This part is the pressure-holding frame of a DN80 butterfly valve for water (16 bar, tested at 24, outdoors, 3,000 a year); it sits between two pipe flanges 46 mm apart, each held to it by its own four 5/8-11 UNC bolts on 152.4 mm, so that either pipe can come off alone. Heights run up the stem's axis from the bore's centre: a rubber liner has a channel 28 mm wide and 103 mm in diameter between side flanges of 114 mm; stem bushes of 18 x 15, 20 x 20 and 22 x 20 mm stand with their lower ends at -66.5, 54 and 131; and a drive with a 35 mm spigot, 3 mm high, sits at 162 on four M6 bolts put in from below on 50 mm. A 28 mm washer under a 30 mm bore circlip at 155 holds the stem against 320 N upwards, and the front needs a flat for markings.

Ductile iron, sand cast, suits a pressure part of this shape. The parting runs through the stem's axis, so ring, lugs and webs draw to both sides with 1° of draft.

The liner wraps a 28 mm rib. Outside it the bore opens to 117 mm, which gives the 114 mm rubber room to spread and leaves a lip of at least 5.6 mm: 2.4 × 117 / (2 × 5.6) = 25 MPa at test.

The lugs are 40 mm thick and tapped right through, so each side's bolt gets about 19 mm of thread.

All bush seats are bored from the top. Above its own seat each bush passes through bores at least 0.5 mm wider than itself, so it drops freely and is pressed only over its last length, onto a shoulder. One set-up keeps them in line. The lowest bore is blind and cannot leak.

The top flange is 78 mm across and 12.5 mm thick. Iron is cut away beneath it for the bolt heads, and the marking pad is cut back for the same reason. Epoxy powder covers all but the fits.

The model, in CadQuery:

```python
"""Body."""

import math
import cadquery as cq

DRAFT = 1  # degrees, on the sand castings
RING_D, FACE_TO_FACE, LIP_BORE = 129, 46, 117  # face to face to EN 558 series 20
RIB_D, RIB_W, RIB_CHAMFER = 103, 28, 1  # the seat wraps round this rib
LUG_CIRCLE, LUG_THREAD, LUG_SINK = 152.4, 15.875, 17  # ASME B16.5 class 150: 4 x 5/8-11 UNC
LUG_TIP, LUG_R, LUG_W, LUG_FLARE, LUG_REACH = (56.5, 57.6), 15, 40, 6, 27
WEB_FROM, WEB_TOP, WEB_W = 44, 72, 22
NECK_D, BOTTOM, TOP = 36, 96, 162
PAD_W, PAD_Y, PAD_FROM, TONGUE_W = 35, 18.3, 95, 19.5
PAD_TO = 123
FLANGE_D, FLANGE_T, FLANGE_EDGE, COLLAR_D, COLLAR_H = 78, 12.5, 2, 38, 1.8
BACK_FACE = 4  # room cut under the flange for the bolt heads
BOLT_CIRCLE, BOLT_HOLE, SPIGOT_D, SPIGOT_H = 50, 6.6, 35, 3  # ISO 5211 F05
REGISTER, RECESS_D, RECESS = SPIGOT_H + 0.5, 30, 11  # under the spigot lie bore circlip, washer and stem circlip
RETAINER_Z, RETAINER_GROOVE, RETAINER_SLOT = TOP - 7, 31.4, 1.3  # DIN 472 30 x 1.2: it keeps the stem in when the gearbox is off
TOP_BUSH, NECK_BUSH, FOOT_BUSH = (16, 22, 20), (16, 20, 20), (14, 18, 15)  # bore, outside, length
TOP_BUSH_Z, NECK_BUSH_Z, FOOT_BUSH_Z = TOP - RECESS - TOP_BUSH[2], RIB_D / 2 + 2.5, -RIB_D / 2 - FOOT_BUSH[2]
BUSH_WAY, REAM_STOCK = 0.5, 0.5  # each bush passes from the top through a wider bore, and is pressed down to a shoulder
HUB_FLAT = 37


def turned(*profile):
    """A solid of revolution about z, from (radius, z) corners."""
    return cq.Workplane("XZ").polyline(profile).close().revolve(360, (0, 0, 0), (0, 1, 0))


def rod(d, z0, z1):
    return turned((0, z0), (d / 2, z0), (d / 2, z1), (0, z1))


def drilled(d, z0, z1, core=None, point=140):
    """A blind hole from z0 down to z1, with the point of its drill; core is the drill, if a tap or reamer follows it."""
    r = (core or d) / 2
    return turned((0, z0), (d / 2, z0), (d / 2, z1), *[(r, z1)] * (r < d / 2), (0, z1 - r / math.tan(math.radians(point / 2))))


def around(circle, count=4, start=45):
    """(x, y) of the holes on a circle of that diameter."""
    angles = [math.radians(start + 360 * k / count) for k in range(count)]
    return [(circle / 2 * math.cos(a), circle / 2 * math.sin(a)) for a in angles]


def drafted(outline, height):
    """An outline in XY, drawn up (or down, if height is negative) with draft."""
    inset = abs(height) * math.tan(math.radians(DRAFT))
    end = outline.offset2D(-inset, "intersection")[0].translate(cq.Vector(0, 0, height))
    return cq.Workplane(obj=cq.Solid.makeLoft([outline, end]))


def upright(solid):
    """Turn a solid drawn on XY to stand on XZ."""
    return solid.rotate((0, 0, 0), (1, 0, 0), 90)


def slab(outline, width, edge):
    """An outline in XZ, drawn out to both sides of the parting with draft and round edges."""
    solid = drafted(outline, width / 2).union(drafted(outline, -width / 2))
    return upright(solid.faces("|Z").edges().fillet(edge))


def joined(body, slabs, radius, beyond=0):
    """The body with the slabs added, and a fillet where they meet it further than beyond from the middle."""
    old = cq.Compound.makeCompound([e for part in (body, *slabs) for e in part.edges().vals()])
    for part in slabs:
        body = body.union(part)

    def is_joint(edge):
        middle = edge.positionAt(0.5)
        return abs(middle.z) > beyond and cq.Vertex.makeVertex(*middle.toTuple()).distance(old) > 1e-3

    return body.edges().filter(is_joint).fillet(radius)


def lug_outline(x, z):
    """The outline of the lug in the quadrant with these signs."""
    flare = math.radians(LUG_FLARE)
    apex = LUG_R / math.sin(flare)
    half = (apex + LUG_REACH) * math.tan(flare)
    tangent = (LUG_R * math.sin(flare), LUG_R * math.cos(flare))
    plane = cq.Plane((x * LUG_TIP[0], z * LUG_TIP[1], 0), (x, z, 0), (0, 0, 1))
    return (
        cq.Workplane(plane)
        .moveTo(-LUG_REACH, -half)
        .lineTo(tangent[0], -tangent[1])
        .threePointArc((LUG_R, 0), tangent)
        .lineTo(-LUG_REACH, half)
        .close()
        .val()
    )


def body_casting():
    under = TOP - FLANGE_T
    ring = cq.Workplane().circle(RING_D / 2).val()
    lugs = [lug_outline(x, z) for x, z in ((1, 1), (-1, 1), (-1, -1), (1, -1))]
    webs = [
        cq.Workplane().center(0, side * (WEB_TOP + WEB_FROM) / 2).rect(2 * LUG_TIP[0], WEB_TOP - WEB_FROM).val()
        for side in (-1, 1)
    ]

    # the name pad, cut back for the bolt heads
    tongue_top = TOP - FLANGE_T / 2
    outline = (
        cq.Workplane()
        .polyline([
            (-PAD_W / 2, PAD_FROM), (PAD_W / 2, PAD_FROM), (PAD_W / 2, PAD_TO), (TONGUE_W / 2, PAD_TO),
            (TONGUE_W / 2, tongue_top), (-TONGUE_W / 2, tongue_top), (-TONGUE_W / 2, PAD_TO), (-PAD_W / 2, PAD_TO),
        ])
        .close()
        .val()
    )
    outline = outline.fillet2D(2.5, outline.Vertices())
    pad = upright(drafted(outline, PAD_Y).faces(">Z").edges().fillet(2))

    # bottom boss, neck and top flange
    body = turned((0, -BOTTOM), (NECK_D / 2, 1 - BOTTOM), (NECK_D / 2, under - COLLAR_H - 1), (COLLAR_D / 2, under - COLLAR_H),
                  (COLLAR_D / 2, under), (FLANGE_D / 2, under), (FLANGE_D / 2, TOP), (0, TOP))
    body = body.edges("%CIRCLE").edges("<Z").fillet(3)
    body = body.edges(cq.selectors.RadiusNthSelector(-1)).edges("<Z").fillet(FLANGE_EDGE)

    body = joined(body, [slab(web, WEB_W, 2) for web in webs], 4, WEB_FROM + 2)
    body = joined(body, [slab(lug, LUG_W, 1.5) for lug in lugs], 4, RIB_D / 2)
    body = joined(body, [slab(ring, FACE_TO_FACE, 0.8)], 1.4)
    return body.union(pad)


def both_faces(*half):
    """A solid of revolution about y, from its (radius, y) corners on one side of the parting."""
    return upright(turned(*[(r, -y) for r, y in half[::-1] if y], *half))


def stem_bores():
    """(diameter, drill, z of the shoulder) of the steps down the stem's axis: three reamed seats, and the ways between them."""
    seat = lambda bush, z: (bush[1], bush[1] - REAM_STOCK, z)
    way = lambda bush, z: (bush[1] + BUSH_WAY, bush[1] + BUSH_WAY, z)
    return [seat(TOP_BUSH, TOP_BUSH_Z), way(NECK_BUSH, NECK_BUSH_Z + NECK_BUSH[2]), seat(NECK_BUSH, NECK_BUSH_Z), way(FOOT_BUSH, HUB_FLAT), seat(FOOT_BUSH, FOOT_BUSH_Z)]


rib, face, lug = RIB_W / 2, FACE_TO_FACE / 2, LUG_W / 2
body = body_casting()
body = body.cut(both_faces((RIB_D / 2, rib - RIB_CHAMFER), (RIB_D / 2 + RIB_CHAMFER, rib), (LIP_BORE / 2, rib), (LIP_BORE / 2, face), (0, face)))

lug_hole = both_faces((LUG_THREAD / 2, lug - (LUG_SINK - LUG_THREAD) / 2), (LUG_SINK / 2 + 1, lug + 1), (0, lug + 1))
for x, z in around(LUG_CIRCLE):
    body = body.cut(lug_hole.translate((x, 0, z)))

body = (
    body.cut(rod(SPIGOT_D, TOP - REGISTER, TOP))
    .cut(rod(RECESS_D, TOP - RECESS, TOP))
    .cut(rod(RETAINER_GROOVE, RETAINER_Z, RETAINER_Z + RETAINER_SLOT))
)
for d, drill, z in stem_bores():
    body = body.cut(drilled(d, TOP, z, drill, 118))

body = body.cut(
    cq.Workplane("XY", origin=(0, 0, TOP - FLANGE_T)).circle(FLANGE_D).circle(COLLAR_D / 2).extrude(-BACK_FACE)
)
for x, y in around(BOLT_CIRCLE):
    body = body.cut(rod(BOLT_HOLE, TOP - FLANGE_T, TOP).translate((x, y, 0)))

result = body
```
